- Ends the spine of a hanging drill unit, joins it to two stand posts, and takes the rear leg of the lifting sling.
- Datum: the spine's axis at its rear end face.
- Spine: 20 x 20 mm slotted profile, tapped M5, 14 mm deep, in its end.
- Posts: carbon tubes, 16 mm outside, in a plane 7 mm behind the end face. Their tops lie 20.3 mm to each side and 5.8 mm above the axis. They spread 9° from vertical as they go down.
- Each post has a 3.4 mm cross hole, parallel to the spine, 18 mm from its top.
- Sling: 2.6 mm cord, joined 20 mm above the axis, level with the end face.
- The unit weighs 7.5 kg. Take all 74 N on this leg as the worst case.
- 10 a year, outdoors.

A square profile, two splayed tubes and a cord come together within a few centimetres. Sintering puts all of these into one PA12 piece.

A 20.3 mm square pocket, 12 mm deep, slips over the spine's end and stops the yoke from turning. One M5 screw through 11 mm of nylon then holds it.

The post sockets open downward, 38 mm deep, with their floors on the tubes' ends. When the unit is set down, the posts push on those floors, and an M3 cross bolt only keeps each tube in.

The sling's eye is a 6 mm thick plate, 18 mm wide, with a 7 mm hole. The section beside the hole is 63 mm², so 74 N makes 1.2 MPa. The plate lies in the spine's vertical plane, and the cord's pull therefore doesn't bend it sideways. On sharp edges the cord would chafe whenever the unit swings, so both edges of the hole have a 2 mm radius.

The part in build123d (millimetres):

```python
"""Yoke. Caps the spine, holds the two posts, and has the eye for the sling's rear leg.

x runs across, y to the rear and z up. The brief's datum, the middle of the spine's rear end face, lies at (0, 370, 248).
"""

import math
from build123d import *

RAIL_D = 16
SOCKET_PLAY = 0.3
SLEEVE_WALL = 5
CROSS_BOLT = {25: 35, 22: 30, 20: 30, 16: 25}  # length of the M3 bolt across a socket, by tube
CLEAR = {2: 2.4, 3: 3.4, 4: 4.5, 5: 5.5}
UNIT_LEAN = 3.5
PROFILE = 20
SMALL_PAD_Z = (75, 313)
PAD_PLATE_SCREW = (33, 65)
CROSS_LEVELS = [z + s * PAD_PLATE_SCREW[1] for z in SMALL_PAD_Z for s in (-1, 1)]
SPINE_Z, SPINE_END = CROSS_LEVELS[2], 370
SKID_Y = 377
POST_X = 55
SKID_WALL = 4.7
SLING_EYE = (SPINE_END, SPINE_Z + 20)
SKID_Z = (RAIL_D / 2 + SKID_WALL) / math.cos(math.radians(UNIT_LEAN)) + (SKID_Y - PROFILE) * math.tan(math.radians(UNIT_LEAN))
POST_S1 = 222
POST_LEAN = 9
POST_BOLT = 18
CUT, HERE = Mode.SUBTRACT, Location()
BASE = (Align.CENTER, Align.CENTER, Align.MIN)
SIDES = (1, -1)
FLIP = Rot(180, 0, 0)


def sin(angle):
    return math.sin(math.radians(angle))


def cos(angle):
    return math.cos(math.radians(angle))


def at(origin, z=(0, 0, 1), x=None):
    """A place whose z axis points along z."""
    return Plane(origin, x or ((1, 0, 0) if abs(z[0]) < 0.99 else (0, 1, 0)), z).location


def along_x(x=0, y=0, z=0, way=1):
    return at((x, y, z), (way, 0, 0))


def along_y(x=0, y=0, z=0, way=1):
    return at((x, y, z), (0, way, 0))


def circle_of(pcd, count, start=0):
    return [(pcd / 2 * cos(start + 360 * k / count), pcd / 2 * sin(start + 360 * k / count)) for k in range(count)]


def outline(points):
    """A flat face through corners (x, y) or (x, y, corner radius)."""
    face = Face(Wire.make_polygon([(p[0], p[1], 0) for p in points]))
    for x, y, radius in (p for p in points if len(p) == 3):
        face = face.fillet_2d(radius, [face.vertices().sort_by_distance((x, y, 0))[0]])
    return face


def rounded(points, radius):
    return [(x, y, radius) for x, y in points]


def rectangle(x0, x1, y0, y1, radius=0):
    corners = [(x0, y0), (x1, y0), (x1, y1), (x0, y1)]
    return rounded(corners, radius) if radius else corners


def prism(points, z0, z1, place=HERE, mode=Mode.ADD):
    plane = Plane(place)
    extrude(place * Pos(0, 0, z0) * outline(points), z1 - z0, dir=plane.z_dir, mode=mode)


def block(x0, x1, y0, y1, z0, z1, place=HERE, mode=Mode.ADD, r=0):
    prism(rectangle(x0, x1, y0, y1, r), z0, z1, place, mode)


def turned(points, place=HERE, mode=Mode.ADD):
    """Revolves corners (radius, z) about the place's z axis."""
    revolve(place * Rot(90, 0, 0) * outline(points), Axis(place.position, Plane(place).z_dir), mode=mode)


def rod(d, z0, z1, place=HERE, mode=Mode.ADD):
    with Locations(place * Pos(0, 0, z0)):
        Cylinder(d / 2, z1 - z0, align=BASE, mode=mode)


def hexagon(flats):
    return circle_of(flats / cos(30), 6)


def sleeve(tube, z0, z1, place=HERE, wall=SLEEVE_WALL):
    """The outside of a socket, with rounded ends."""
    r = tube / 2 + wall
    turned([(0, z0), (r, z0, 2), (r, z1, 2), (0, z1)], place)


def socket(tube, z0, z1, place=HERE, through=False):
    """A tube's seat from its floor at z0 to its mouth at z1, with a lead-in."""
    r = (tube + SOCKET_PLAY) / 2
    start = [(0, z0 - 1), (r + 0.8, z0 - 1), (r + 0.8, z0), (r, z0 + 0.8)] if through else [(0, z0), (r, z0)]
    turned([*start, (r, z1 - 0.8), (r + 0.8, z1), (r + 0.8, z1 + 1), (0, z1 + 1)], place, CUT)


def bolt_seat(tube):
    return (CROSS_BOLT[tube] - 4.5) / 2


def cross_hole(tube, place, deep=8, either=False):
    """Hole, head recess and nut pocket of an M3 bolt across a socket; the head lies toward the place's z, or on either side."""
    seat = bolt_seat(tube)
    rod(CLEAR[3], -seat, seat, place, CUT)
    if either:
        prism(hexagon(5.8), seat, seat + deep, place, CUT)
    else:
        rod(6.6, seat, seat + deep, place, CUT)
    prism(hexagon(5.8), -seat - deep, -seat, place, CUT)


POST = Pos(POST_X, 0, 0) * Rot(0, -POST_LEAN, 0)  # from the middle of the skid, the tube on the ground that joins the posts' feet
SKID_ENDS = [Pos(0, SKID_Y, SKID_Z) * Rot(0, 0, turn) for turn in (0, 180)]
YOKE_BOLTS = [end * POST * along_y(z=POST_S1 - POST_BOLT, way=s) for end, s in zip(SKID_ENDS, SIDES)]

h = PROFILE / 2 + 0.15
with BuildPart() as yoke:
    block(-14, 14, SPINE_END - 12, SKID_Y + 4, SPINE_Z - 14, SPINE_Z + 14, r=2)
    y, z = SLING_EYE
    prism([(y - 9, SPINE_Z), (y + 9, SPINE_Z), (y + 9, z + 9, 8), (y - 9, z + 9, 8)], -3, 3, along_x())
    rod(7, -3, 3, along_x(0, y, z), CUT)
    fillet([e for e in yoke.edges().filter_by(GeomType.CIRCLE) if abs(e.radius - 3.5) < 0.01], 2)  # the cord swings on the hole's edges
    for end in SKID_ENDS:
        sleeve(RAIL_D, POST_S1 - 38, POST_S1 + 5, end * POST)
    for end in SKID_ENDS:
        socket(RAIL_D, -POST_S1, 38 - POST_S1, end * POST * FLIP)
    block(-h, h, SPINE_END - 12, SPINE_END, SPINE_Z - h, SPINE_Z + h, mode=CUT)
    rod(CLEAR[5], SPINE_END, SKID_Y + 5, along_y(z=SPINE_Z), CUT)
    for bolt in YOKE_BOLTS:
        cross_hole(RAIL_D, bolt)

result = yoke.part
```
